This is the outer frame of a fold-down load support on a hand truck, 4,000 a year.

Its datum is the hinge axis: a 19 mm tube, 350 long, to which its two ends are welded. Folded up, it stands between two uprights whose inner faces are 356 apart. Folded down, it lies flat on a plate whose front edge is 161 from the hinge, and it must reach at least 470. Two straight 19 mm bars, 45 to each side of the middle, run from the hinge tube to its far side and share the load.

The design load is 785 N, 262 from the hinge, so the support bends over the plate's edge. It will be lifted by hand and left in the rain.

The load's lever beyond the plate's edge is 101 mm, so the bending there is 79 N m. Four tubes share it, two of them this part's sides. In S355 tube of 19 × 1.2 that is 71 MPa if they share evenly, so the thin wall is enough and keeps the support light.

It is one tube with two bends of radius 45, a little over two diameters. Its far side reaches 515 from the hinge.

The ends are pressed flat in the bow's own plane, to meet the hinge tube without notches. Flattening makes them 29 wide, so I set them at ±160, where they just stay on the hinge tube. The sides then spread to about ±166 at the far corners, which leaves 2 mm to each upright.

Both ends are shut, so a 4 mm hole in the front of each, 12 from its tip, vents the tube for welding and coating, and drains it. Folded up, less than 1 ml stays below each hole. Folded down, both holes face the plate, and the taper of the pressed ends keeps them 4 clear of it. A single hole in the back, 40 above one shut end, would leave water standing in both sides, and would face up into the rain when folded down. The bending at the holes is a seventh of that at the plate's edge. The inside stays bare, but can dry. The bow is powder coated after welding.

The model, in CadQuery:

```python
"""Extension bow."""

from math import acos, cos, pi, radians, sin, tan
import cadquery as cq

TUBE_D = 19
WALL = 1.5
LIGHT_WALL = 1.2
FLAT_L, FLAT_RUN = 1, 1.2 * TUBE_D  # an end pressed shut, so short that its welds cover the thin part
VENT_D, VENT_AT = 4, 12  # in the front of each pressed end, which faces down when folded down; also the drain
ROOT_GAP = 0.25  # in welds that meet at a slant
NOSE_L = 525
BOW_FOOT_X, BOW_TOP_X, BOW_R, BOW_H = 160, 167, 45, NOSE_L - TUBE_D


def blend(width, height, d, flat):
    """From a slot to a round section, which is divided into an arc for each edge of the slot."""
    x, y = height / 2, (width - height) / 2
    r = d / 2
    u, v = r * cos(radians(8)), r * sin(radians(8))
    return (
        cq.Workplane("XY")
        .workplane(offset=flat)
        .moveTo(x, y)
        .threePointArc((0, width / 2), (-x, y))
        .lineTo(-x, -y)
        .threePointArc((0, -width / 2), (x, -y))
        .close()
        .workplane(offset=FLAT_RUN)
        .moveTo(u, v)
        .threePointArc((0, r), (-u, v))
        .threePointArc((-r, 0), (-u, -v))
        .threePointArc((0, -r), (u, -v))
        .threePointArc((r, 0), (u, v))
        .close()
        .loft(ruled=True)
    )


def flat_end(wall, flat):
    """Shut from z = 0 to flat, and round again FLAT_RUN further on."""
    width = pi * (TUBE_D - wall) / 2 + wall
    outside = blend(width, 2 * wall, TUBE_D, flat)
    inside = blend(width - 2 * wall, 0.1, TUBE_D - 2 * wall, flat)
    shut = cq.Workplane("XY").slot2D(width, 2 * wall, 90).extrude(flat)
    return outside.cut(inside).union(shut)


wall = LIGHT_WALL
flat = FLAT_L

# In its own plane, with the hinge on the x axis.
foot = cq.Vector(-BOW_FOOT_X, TUBE_D / 2 + ROOT_GAP, 0)
corner = cq.Vector(-BOW_TOP_X, BOW_H, 0)
along = (corner - foot).normalized()
setback = BOW_R / tan(acos(-along.x) / 2)  # from the corner to the ends of its bend

start = foot + along * (flat + FLAT_RUN)
bend = corner - along * setback
top_x = BOW_TOP_X - setback
path = (
    cq.Workplane("XY")
    .moveTo(start.x, start.y)
    .lineTo(bend.x, bend.y)
    .tangentArcPoint((-top_x, BOW_H), relative=False)
    .lineTo(top_x, BOW_H)
    .tangentArcPoint((-bend.x, bend.y), relative=False)
    .lineTo(-start.x, start.y)
    .wire()
)
tube = (
    cq.Workplane(cq.Plane(origin=start, xDir=(0, 0, 1), normal=along))
    .circle(TUBE_D / 2)
    .circle(TUBE_D / 2 - wall)
    .sweep(path, transition="transformed")
)

foot_plane = cq.Plane(origin=foot, xDir=(0, 0, 1), normal=along)
end = cq.Workplane(obj=flat_end(wall, flat).val().moved(foot_plane.location))

vent_at = foot + along * VENT_AT
vent = cq.Workplane("XY", origin=(vent_at.x, vent_at.y, 0)).circle(VENT_D / 2).extrude(TUBE_D)
end = end.cut(vent)

result = tube.union(end).union(end.mirror("YZ"))
```
